- Plain bearing between a pool cleaner's front wheel and the fixed plastic stub that carries it; it turns with the wheel.
- Stub: 22 mm across at Z 11, tapering to 21.3 mm at Z 42.5. Its root has a 0.6 mm radius on a 30 mm shoulder at Z 11.
- Wheel hub: bore 26.4 mm at Z 12.8, tapering to 25.8 mm at Z 42.8; 32 mm outside.
- A fixed cap closes the stub at Z 43.3.
- Radial load up to 325 N at 24 rpm, in pool water with fine grit. No greasing in service.
- 40,000 a year.

325 N on a projected area of 22 x 31.5 mm is only 0.47 MPa, and the surface moves at under 0.03 m/s. That needs no metal bearing. HDPE slides on the stub with water alone and doesn't corrode, and a moulding can follow the tapers of both neighbours.

The bore is moulded about 0.45 mm wider than the stub over the stub's whole length. Pressing the bush into the hub closes it by about 0.06 mm, so about 0.39 mm of running clearance is left, which leaves room for fine grit. The wall is about 2 mm. Outside, the bush is 0.08 mm larger than the hub's bore and stays in by its press fit.

A 31 mm flange, 1.5 mm thick, takes the inward thrust on the stub's shoulder with 0.3 mm of play. The bush ends 0.5 mm short of the cap, so the cap can be tightened without clamping the wheel. A 0.5 mm chamfer clears the stub's rounded root.

The model, in OpenSCAD:

```openscad
// Wheel bush. Z runs outward along the stub, from the inner face of the side frame that carries it.

$fn = 96;

DRAFT = 0.6;
STUB_D = 22;
STUB = [11, 43.3];

flange_d = 31;
z0 = STUB[0] + 0.3;        // inner face
z_flange = STUB[0] + 1.8;  // outer face of the flange
z1 = STUB[1] - 0.5;        // outer end
root_chamfer = 0.5;        // it clears the stub's rounded root
end_chamfer = 0.4;

function lean(height, degrees = DRAFT) = abs(height) * tan(degrees);

// Radii at height z; both narrow outward.
function seat_r(z) = (STUB_D + 4.5) / 2 - lean(z - z_flange);
function bore_r(z) = (STUB_D + 0.45) / 2 - lean(z - z0);

module bush() {
    rotate_extrude()
        polygon([
            [bore_r(z0) + root_chamfer, z0],
            [flange_d / 2, z0],
            [flange_d / 2, z_flange],
            [seat_r(z_flange), z_flange],
            [seat_r(z1 - end_chamfer), z1 - end_chamfer],
            [seat_r(z1) - end_chamfer, z1],
            [bore_r(z1) + end_chamfer, z1],
            [bore_r(z1 - end_chamfer), z1 - end_chamfer],
            [bore_r(z0 + root_chamfer), z0 + root_chamfer]
        ]);
}

bush();
```
